- Closes the gap round the edge of a robot's neck, to keep gear grease in and fingers off the gears, which sit at the 180 degree turn.
- Two neck plates stand 53.3 mm apart. The part goes in sideways before the second one is fitted.
- Rim of both plates, from the heel (0): 32 straight; 117 degrees at radius 112; 136 straight; 180 degrees at radius 50; 104 straight; 127 degrees the other way at radius 42; 56 straight.
- M3 threads to hold it, in the middle of the width, at 16, 297 and 624 mm along the rim.
- At 274 mm, four leads of 2.2 to 3.6 mm come out with their plugs, through a rubber grommet for a 20 mm hole.
- The last straight faces up. Under it stands the neck's aluminium foot; the head's leads come up through its 28 mm bore from the electronics below.
- No load but a hand's touch. Visible; wiped daily.
- 15 a year.

The rim curves in one plane only, so a flat strip can follow all of it. I cut it by laser from 1.21 mm 5052 and roll it to the three radii. That needs no tool, and sheet this thin gives enough to settle onto its screws.

The strip is 52.5 mm wide. With 0.4 mm free on each side it slides in between the plates without scraping them. It lies 1 mm inside their rim, so the plates' edges guard it and a small error in the rolling doesn't show.

Three 3.4 mm holes meet the threads, and a 20 mm hole takes the grommet. The last straight has no opening, though it is some 150 mm away from the worm wheel. It faces up over the foot's bore, so through a window there, drips from a wet cloth would run down the leads to the electronics.

A fourth 3.4 mm hole lies 5 mm from the last end, in the middle of the width. Without a screw there, the last 183 mm of the strip would hang free beyond the one at 624 mm. Their end would give about 2 mm for each newton of a hand's touch, and one degree of error in the last turn would move it by 1.5 mm.

I ask the foot's designer for a rib to meet this hole, across the foot's whole width and 12 mm thick from under the strip's end. Its top slopes with the strip and is about 6 mm high at the screw, which needs an M3 thread 8 mm deep, square to the strip. The rib also keeps water that runs off the strip's end away from the bore.

Anodising rather than paint keeps the thin strip's edges from chipping as it slides in.

The model, in build123d:

```python
"""Neck cover, drawn at its place in the robot: x runs to the rear, y up from the floor and z across the neck. The rim's heel is at (73, 1201)."""

import math
from build123d import *

def sin(degrees):
    return math.sin(math.radians(degrees))


def cos(degrees):
    return math.cos(math.radians(degrees))


FRONT = (0, -1, 0)
PITCH = {2.5: 0.45, 3: 0.5, 4: 0.7, 5: 0.8, 6: 1, 8: 1.25, 10: 1.5}
CLEAR = {2.5: 2.9, 3: 3.4, 4: 4.5, 5: 5.5, 6: 6.6, 8: 9}
TILT_Y = -56
TILT_Z = 1430
NECK_HALF, NECK_PLATE_T, NECK_NOSE_R, NECK_SLOPE, NECK_BACK_R, NECK_THROAT_R, NECK_HEEL = 33, 6.35, 50, 28, 112, 42, 35
NECK_IN = NECK_HALF - NECK_PLATE_T
NECK_TOP_RUN = 136
NECK_UNDER_RUN = 104
NECK_THROAT = 127
NECK_COVER_T = 1.21
NECK_INSET = 1
NECK_SHIN_RUN = 56
NECK_END_SCREW = 5  # from the last end, into the foot's rib
AERIAL_HOLE_D = 20
HOLE_TABLE = []  # every machined hole, as a drawing lists them


def aim(point, direction):
    """A place whose z axis lies along the direction."""
    return Plane(point, z_dir=direction).location


def point(frame, *xyz):
    return (frame * Pos(Vector(*xyz))).position


def way(frame, direction):
    return point(frame, direction) - frame.position


def hole(kind, points, along, d, depth, blind, sink):
    along = Vector(along).normalized()
    HOLE_TABLE.extend(dict(kind=kind, at=Vector(p), along=along, d=d, depth=depth, blind=blind, sink=sink) for p in points)
    outline = [(0, 0), (sink / 2, 0), (d / 2, (sink - d) / 2)] if sink else [(0, 0), (d / 2, 0)]
    outline.append((d / 2, depth))
    if kind == "tap" and blind:
        core = (d - PITCH[d]) / 2
        outline += [(core, depth), (core, depth + 2 * PITCH[d])]
    if kind == "ream" and blind:
        outline += [(d / 2 - 0.1, depth), (d / 2 - 0.1, depth + 0.6)]
    outline.append((0, outline[-1][1]))
    tool = Solid.revolve(Face(Wire.make_polygon([(r, 0, z) for r, z in outline])), 360, Axis.Z)
    add([aim(p, along) * tool for p in points], mode=Mode.SUBTRACT)


def drill(points, along, d, depth, blind=False, sink=0):
    hole("drill", points, along, d, depth, blind, sink)


def outline(*points):
    """A flat face through (u, v) corners; (u, v, radius) is reached by an arc, which turns left if the radius is positive."""
    edges = []
    for a, b in zip(points, (*points[1:], points[0])):
        start, end = Vector(*a[:2]), Vector(*b[:2])
        if len(b) == 2:
            edges.append(Edge.make_line(start, end))
            continue
        chord = end - start
        rise = math.copysign(abs(b[2]) - math.sqrt(max(b[2] ** 2 - chord.length ** 2 / 4, 0)), b[2])
        edges.append(Edge.make_three_point_arc(start, (start + end) / 2 + Vector(chord.Y, -chord.X).normalized() * rise, end))
    face = Face(Wire(edges))
    return face if face.normal_at().Z > 0 else -face


def walk(path, offset=0, upto=math.inf):
    """The corners of a path (start, heading, moves), offset to its right, and its last heading."""
    (x, y), heading, moves = path
    out = [(x + offset * sin(heading), y - offset * cos(heading))]
    for move in moves:
        if upto <= 0:
            break
        if isinstance(move, tuple):
            radius = math.copysign(move[0], move[1])
            length = min(radius * math.radians(move[1]), upto)
            turned = heading + math.degrees(length / radius)
            x, y, heading, arc = x + radius * (sin(turned) - sin(heading)), y - radius * (cos(turned) - cos(heading)), turned, (radius + offset,)
        else:
            length = min(move, upto)
            x, y, arc = x + length * cos(heading), y + length * sin(heading), ()
        upto -= length
        out.append((x + offset * sin(heading), y - offset * cos(heading), *arc))
    return out, heading


def station(path, distance, offset=0):
    """The place so far along a path: x along it, y to its left."""
    points, heading = walk(path, offset, distance)
    return Pos(*points[-1][:2]) * Rot(0, 0, heading)


def backward(points, mirrored=False):
    """The same corners and arcs from the other end, or their mirror image across u = 0."""
    hand, out = -1 if mirrored else 1, []
    for here, before in zip(points[::-1], [(), *points[::-1]]):
        out.append((hand * here[0], here[1], *(-hand * r for r in before[2:])))
    return out


NECK_CROWN = (TILT_Y + NECK_NOSE_R * sin(NECK_SLOPE), TILT_Z + NECK_NOSE_R * cos(NECK_SLOPE))
NECK_BACK = 180 - NECK_SLOPE - NECK_HEEL
HEEL_RUN = 32
NECK_START = walk((NECK_CROWN, -NECK_SLOPE, [NECK_TOP_RUN, (NECK_BACK_R, -NECK_BACK), HEEL_RUN]))[0][-1]
NECK_RIM = (NECK_START, NECK_HEEL, [HEEL_RUN, (NECK_BACK_R, NECK_BACK), NECK_TOP_RUN, (NECK_NOSE_R, 180), NECK_UNDER_RUN, (NECK_THROAT_R, -NECK_THROAT), NECK_SHIN_RUN])
CROWN_AT = HEEL_RUN + NECK_BACK_R * math.radians(NECK_BACK) + NECK_TOP_RUN
HEEL_PLACE, *SPACER_PLACES = (station(NECK_RIM, s, -NECK_INSET - NECK_COVER_T) for s in (HEEL_RUN / 2, CROWN_AT - 100, CROWN_AT + NECK_NOSE_R * math.pi + 70))
END_PLACE = station(NECK_RIM, math.inf, -NECK_INSET - NECK_COVER_T) * Pos(-NECK_END_SCREW, 0)
AERIAL_PLACE = station(NECK_RIM, CROWN_AT - 123, -NECK_INSET - NECK_COVER_T)  # way out for the leads of camera and aerials and the monitor's supply

outer, inner = (walk(NECK_RIM, -NECK_INSET - t)[0] for t in (0, NECK_COVER_T))
with BuildPart() as cover:
    extrude(outline(*outer, *backward(inner)), NECK_IN - 0.4, both=True)
    for at in (HEEL_PLACE, *SPACER_PLACES, END_PLACE):
        drill([at.position], way(at, FRONT), CLEAR[3], NECK_COVER_T)
    drill([AERIAL_PLACE.position], way(AERIAL_PLACE, FRONT), AERIAL_HOLE_D, NECK_COVER_T)

result = cover.part
```
